A printer's portal stands on a thin sheet base, and its right upright needs bracing against being pushed forwards or backwards. Please design the brace.

The upright is a 40 x 20 aluminium profile whose 20 mm wide outer face is flush with the base's side wall. That face has a slot along its middle for M4 slot nuts. Take the upright's centre line and the deck's top as datum. The wall has two M4 threads, 22 mm in front of and behind the line, 18 mm below the deck; it goes on down to 35 mm below. The wheels of the printer's climbing beam run along the same face and come down to 49 mm above the deck; slot nuts can sit at any height below them.

A 20 N push at the top gives this upright 4.45 N m at the deck. Nothing else stands outside the wall here. We build 3,000 a year, one in each printer.

Upright and wall lie in one plane, so a flat plate can join them without a bend. It is laser-cut from 2.5 mm DC01 and powder-coated.

The foot is 60 mm wide and holds the two wall screws, 44 mm apart. If the plate took the whole moment, each would see 4,450 / 44 = 101 N. Above the deck the plate narrows to 20 mm, the width of the upright, and its shoulders slope so that the force spreads into the foot.

Two M4 screws hold it to the slot, 13 and 29 mm above the deck. One would let the upright pivot; at 16 mm apart, two carry 278 N each. The plate ends 37 mm above the deck, 12 mm short of the wheels at their lowest. Bending in the 20 mm leg is 4,450 / (2.5 x 20² / 6) = 27 MPa, far below what the steel takes. All holes are 4.5 mm, which lets the plate settle on both parts before it is tightened. The corners are rounded, since hands reach round here.

The model, in CadQuery:

```python
"""Side plate. x runs to the rear from the upright's centre line, y runs up from the table, 46 mm below the deck's top, and z = 0 lies on the wall."""

import cadquery as cq

SIDES = (-1, 1)
CLEAR = {2: 2.4, 3: 3.4, 4: 4.5, 5: 5.5}
PLATE = 2.5
MODULE = 20
HALF = MODULE / 2
DECK = 46
WALL_Z = 28
SIDE_SLOT_Z, SIDE_WALL_Y = (59, 75), 22

wide, low = SIDE_WALL_Y + 8, WALL_Z - 8
top = SIDE_SLOT_Z[1] + 8

# The plate that ties an upright to the wall of the base
plate = (
    cq.Workplane("XY")
    .polyline([
        (-wide, low), (wide, low), (wide, DECK - 8), (HALF, DECK + 1),
        (HALF, top), (-HALF, top), (-HALF, DECK + 1), (-wide, DECK - 8),
    ])
    .close()
    .extrude(PLATE)
)
plate = plate.edges("|Z").edges("not (<X or >X)").fillet(4)
plate = plate.edges("|Z").edges("<X or >X").fillet(3)

places = [(0, z) for z in SIDE_SLOT_Z] + [(s * SIDE_WALL_Y, WALL_Z) for s in SIDES]
result = (
    plate.faces(">Z")
    .workplane(origin=(0, 0, PLATE))
    .pushPoints(places)
    .hole(CLEAR[4])
)
```
